Two lithium cells keep a robot's encoder counts while it is unplugged. They lie on the inside of a removable panel in the fixed base and must not shift while the panel is handled.

Datum: the panel's inner face, midway between the cells.
- Cells: 14.5 mm in diameter, 50.5 mm long, side by side with axes 14.6 mm apart, 19 g each. Their ends are their poles; they lie head to tail and feed one 3.6 V supply in parallel.
- Leads: 1.2 mm thick, leaving both ends of each cell on its axis, 7.25 mm up.
- Two M3 standoffs, 4.2 mm across, at mid-length of the cells and 16.8 mm to either side of the datum; tops 16.5 mm up.
- A foam pad, 44 × 28 × 3 mm, goes on top of the cells and should be squeezed by about a third.
- Room: 32 mm either way along the cells; across them 28 mm to one side and 25 mm to the other.
- Dry indoor air. 300 a year.

The cells need light pressure from above and a stop at each end. One folded strip does both, so I laser cut it from 1.5 mm DC01, fold two lips down and zinc plate it.

The web rests on the standoffs, 16.5 mm up, and the cells are 14.5 mm high. That leaves 2 mm for the 3 mm pad, the third of squeeze that is asked. Two 3.4 mm holes, 33.6 mm apart, take the M3 screws.

The lips stand 51.4 mm apart inside and are each lined with 0.2 mm film, so each cell has 0.25 mm of play at either end. They reach 7.5 mm down and overlap the cell ends by 5.5 mm. They stop 9 mm above the panel, or 8.8 mm with the film round their edge, while the leads' upper side is at 7.85 mm, so the leads pass underneath with 0.9 mm to spare.

The film keeps the steel off the cells' poles. If both cells slide against the same bare lip, it joins the plus pole of one to the minus pole of the other and can short a cell, which may then overheat and burst. So after plating I line both lips over their full width with self-adhesive polyester film, on the inside and round the lower edge.

The clamp is 54.4 mm long and 44 mm wide, which fits the room on all sides.

The model, in build123d:

```python
"""Battery clamp. X runs along the cells, Y across them and Z away from the panel.

z = 0 is the web's underside; the brief's datum lies at x = -140, y = 88, z = -16.5.
"""

from build123d import *

UP = (0, 0, 1)
FAR = (0, 1, 0)
CLEAR = {3: 3.4, 4: 4.5, 5: 5.5, 6: 6.6, 8: 9, 10: 11, 12: 14}
SHEET = 1.52
CELL_X = -140
CLAMP_POSTS, CLAMP_HALF, CLAMP_Z, CLAMP_LIP, CLAMP_BEND = [(CELL_X, 71.2), (CELL_X, 104.8)], 25.7, (66, 110), 7.5, 1.5


def side(y):
    """The sketch plane across Y: its x is X and its y is Z."""
    return Plane.XZ.offset(-y)


def outline(corners):
    """A polygon; a third number rounds that corner."""
    area = sum(a[0] * b[1] - b[0] * a[1] for a, b in zip(corners, corners[1:] + corners[:1]))
    with BuildSketch() as sketch:
        Polygon(*[c[:2] for c in corners[::1 if area > 0 else -1]], align=None)
        for x, y, radius in (c for c in corners if len(c) == 3 and c[2]):
            fillet(sketch.vertices().sort_by_distance((x, y, 0))[0], radius)
    return sketch.sketch


def discs(radius, spots=((0, 0),)):
    with BuildSketch() as sketch:
        with Locations(*spots):
            Circle(radius)
    return sketch.sketch


def along_y(sketch, y0, y1, mode=Mode.ADD):
    extrude(side(y0) * sketch, y1 - y0, dir=FAR, mode=mode)


def along_z(sketch, z0, z1, mode=Mode.ADD):
    extrude(Plane.XY.offset(z0) * sketch, z1 - z0, dir=UP, mode=mode)


# The 0.2 mm insulating film on both lips is left out.
inner, outer = CLAMP_HALF, CLAMP_HALF + SHEET
half = [(inner, 0, CLAMP_BEND), (inner, -CLAMP_LIP), (outer, -CLAMP_LIP), (outer, SHEET, CLAMP_BEND + SHEET)]
with BuildPart() as part:
    along_y(Pos(CELL_X, 0) * outline(half + [(-x, *more) for x, *more in half[::-1]]), *CLAMP_Z)
    along_z(discs(CLEAR[3] / 2, CLAMP_POSTS), 0, SHEET, Mode.SUBTRACT)

result = part.part
```
